Design the panel that closes each end of a tool box's bottom compartment and carries the pivots of its tray links.

The body is a U of bare 0.6 mm steel, 200 mm wide and 109.5 mm high outside, with its rims folded inward 5 mm deep. Your panel's outer face is flush with the end of the U, and no lap may show outside. Measure from the centre line and the underside of the U.

Four pivots stand 82.6 mm up, at 52.1 and 91.1 mm to each side. Each takes a rivet with a 6 mm shoulder, seated outside, and a 4 mm tail set from inside. Links 16 mm wide swing 74° across the outer face and must not rub its paint, which is 0.06 mm thick. When the full box is snatched up, each outer pivot sees 170 N, upward and inward at 37° from vertical.

Hands and tools pass over the top edge. Nothing may stand more than 15 mm into the box. We need 80,000 a year.

The pivots' places relative to each other matter most, so one die stroke embosses and pierces all four. The panel is 0.6 mm DC01 from a progressive die, spot-welded inside the U.

Three flanges, 13 mm wide, lie on the floor and walls: enough for a welding electrode, and hidden from outside. They stop short of each other at the corners, so nothing has to be drawn, and the side ones end 0.5 mm below the U's folded rims.

Each pivot sits on a boss 1 mm high with an 8 mm flat top. The boss seats the 6 mm shoulder and holds the links off the painted wall. The 4.4 mm hole leaves room for paint on hole and tail. The outer bosses keep 1.7 mm from the side bends, about three sheet thicknesses.

Along the top the sheet turns 7 mm inward and ends in a hem, so hands meet a rounded edge and the panel is stiff between its walls.

The model, in OpenSCAD:

```openscad
/*
Base end. Outer face on z = 0, y up from the underside of the U, +z into the box.

Heights named _Z count from the ground, which the U's feet hold 1.5 mm below its underside.
*/

$fn = 96;
eps = 0.01;

WIDTH = 200;
RIM_Z = 111;
BASE_T = 0.6;
END_T = 0.6;
HEM = 5; // open hems, turned inward
EMBOSS = 1.5; // height of feet and floor ribs
BASE_H = RIM_Z - EMBOSS;
TRAY_W = 96;
TRAY_Y = (TRAY_W - WIDTH) / 2;
// flanges, turned-in rim, its hem, inside radius
WELD_FLANGE = 13;
END_RIM = 7;
RIM_HEM = 4;
END_R = 1;
FLANGE_INSET = 1;
FLANGE_CORNER = 2;
HEM_GAP = 0.5;
// embossed round each pivot hole, to keep the links off the paint
BOSS_D = 8;
BOSS_H = 1;
LINK_L = 65;
LINK_LEAN = 37;
LINK_PITCH = 39;
HIGH_Z = 136;
LOW_Y = TRAY_Y - LINK_L * sin(LINK_LEAN);
LOW_Z = HIGH_Z - LINK_L * cos(LINK_LEAN);
TAIL_HOLE = 4.4;

bend = END_R + END_T;

// The flat web of an end panel (half width, bottom, top)
x = WIDTH / 2 - BASE_T - bend;
low = BASE_T + bend;
top = BASE_H - bend;

// and its flanges' roots (half length; the side ones' start and end).
u = x - FLANGE_INSET;
a = low + FLANGE_INSET;
b = BASE_H - HEM - HEM_GAP;

BASE_HOLES = [for (side = [1, -1], y = [LOW_Y, LOW_Y + LINK_PITCH]) [side * y, LOW_Z - EMBOSS]];

function arc(centre, r, from, to, steps = 24) =
    [for (i = [0 : steps])
        let (angle = from + (to - from) * i / steps)
        centre + r * [cos(angle), sin(angle)]];

// The section of a flange, bent up from the web; a rim ends in an open hem, turned inward.
module flange_profile(rim) {
    mid = bend - 1.5 * END_T;
    turn_y = END_RIM - 1.5 * END_T;
    edge = rim
        ? concat(
            arc([mid, turn_y], 1.5 * END_T, 0, 180),
            [[mid - 1.5 * END_T, END_RIM - RIM_HEM], [mid - 0.5 * END_T, END_RIM - RIM_HEM]],
            arc([mid, turn_y], 0.5 * END_T, 180, 0)
        )
        : [[bend, WELD_FLANGE], [END_R, WELD_FLANGE]];

    polygon(concat(
        [[-eps, 0]],
        arc([0, bend], bend, -90, 0),
        edge,
        arc([0, bend], END_R, 0, -90),
        [[-eps, END_T]]
    ));
}

module flange(start, end, rim) {
    along = start - end;
    length = norm(along);

    translate([end.x, end.y, 0])
        rotate([90, 0, atan2(along.y, along.x) + 90])
            difference() {
                linear_extrude(length) flange_profile(rim);

                // corners of the weld flanges
                if (!rim)
                    for (z = [0, length])
                        translate([0, WELD_FLANGE, z])
                            rotate([45, 0, 0])
                                cube([4 * bend, FLANGE_CORNER * sqrt(2), FLANGE_CORNER * sqrt(2)], center = true);
            }
}

module bosses() {
    for (p = BASE_HOLES)
        translate([p.x, p.y, -BOSS_H])
            cylinder(h = BOSS_H + eps, r1 = BOSS_D / 2, r2 = BOSS_D / 2 + BOSS_H + eps);
}

module panel() {
    difference() {
        union() {
            translate([-x, low, 0]) cube([2 * x, top - low, END_T]);
            bosses();
        }
        translate([0, 0, END_T]) bosses();
        for (p = BASE_HOLES)
            translate([p.x, p.y, -BOSS_H - eps])
                cylinder(h = BOSS_H, d = TAIL_HOLE);
    }
}

union() {
    panel();
    flange([-u, low], [u, low], false);
    flange([x, a], [x, b], false);
    flange([-x, b], [-x, a], false);
    flange([u, top], [-u, top], true);
}
```
